This is the sliding section of a crane's telescopic boom, with a stroke of 1,200 mm. Annual need: 30.

From its front end:
- a head flange is fixed to the front face; the hook hangs 92 mm ahead of it
- fully out, the mouth pads of the outer boom support it 1,258 mm behind the front
- the outer boom is 104 mm wide and 184 mm high inside. Pads with shims take 11.5 mm on each of the four sides
- its own tail pads, 46 mm wide and 100 mm long, are held on all four faces by three M6 screws at 30 mm pitch, the middle one 60 mm from the tail
- the hoist rope runs inside, 53 mm above the middle and up to 21 mm aside
- worst load: 9.9 kN at the hook
- tail pads should see no more than 20 kN

Fully out, the hook is 1,350 mm ahead of the mouth pads, so the boom bends there with 9.9 × 1.35 = 13.4 kN m. The largest section that leaves room for the pads is about 161 × 81 mm; a stock tube of 160 × 80 leaves 0.5 mm of play on each side. With an 8 mm wall and 16 mm corners its section modulus is about 130 cm³, so S355 sees some 103 MPa.

Length follows from the pad load. At 2,000 mm the tail pads sit 682 mm behind the mouth pads and carry 13.4 / 0.682 = 19.6 kN.

The tube is hollow from end to end for the rope, with 16 mm of free height above it. Its narrow faces have a 48 mm flat between the corners, just enough for the 46 mm pads. Work on it is light: sawn to length, then twelve M6 holes tapped through the wall near the tail, where bending has died away.

The model, in CadQuery:

```python
"""Inner boom."""

import cadquery as cq

BOOM_R = 16
BOOM_WALL = 8  # hot-finished tube with its inside seam scarfed
INNER_W, INNER_H, INNER_L = 80, 160, 2000
INNER_X = -2096
TAIL_SCREWS = 60
TAIL_PAD_X = INNER_X + INNER_L - 60


def hollow_section(width, height, radius, wall, length):
    outer = cq.Workplane("YZ").rect(width, height).extrude(length).edges("|X").fillet(radius)
    inner = (
        cq.Workplane("YZ")
        .rect(width - 2 * wall, height - 2 * wall)
        .extrude(length)
        .edges("|X")
        .fillet(radius - wall)
    )
    return outer.cut(inner)


TAIL_HOLES = [(k * TAIL_SCREWS / 2, 0) for k in (-1, 0, 1)]


def tail_drills(plane, size):
    """The screw holes through two opposite faces of the inner boom's tail."""
    return (
        cq.Workplane(plane, origin=(TAIL_PAD_X - INNER_X, 0, 0))
        .pushPoints(TAIL_HOLES)
        .circle(6 / 2)
        .extrude(size / 2 + 1, both=True)
    )


tube = (
    hollow_section(INNER_W, INNER_H, BOOM_R, BOOM_WALL, INNER_L)
    .cut(tail_drills("XY", INNER_H))
    .cut(tail_drills("XZ", INNER_W))
)

result = tube
```
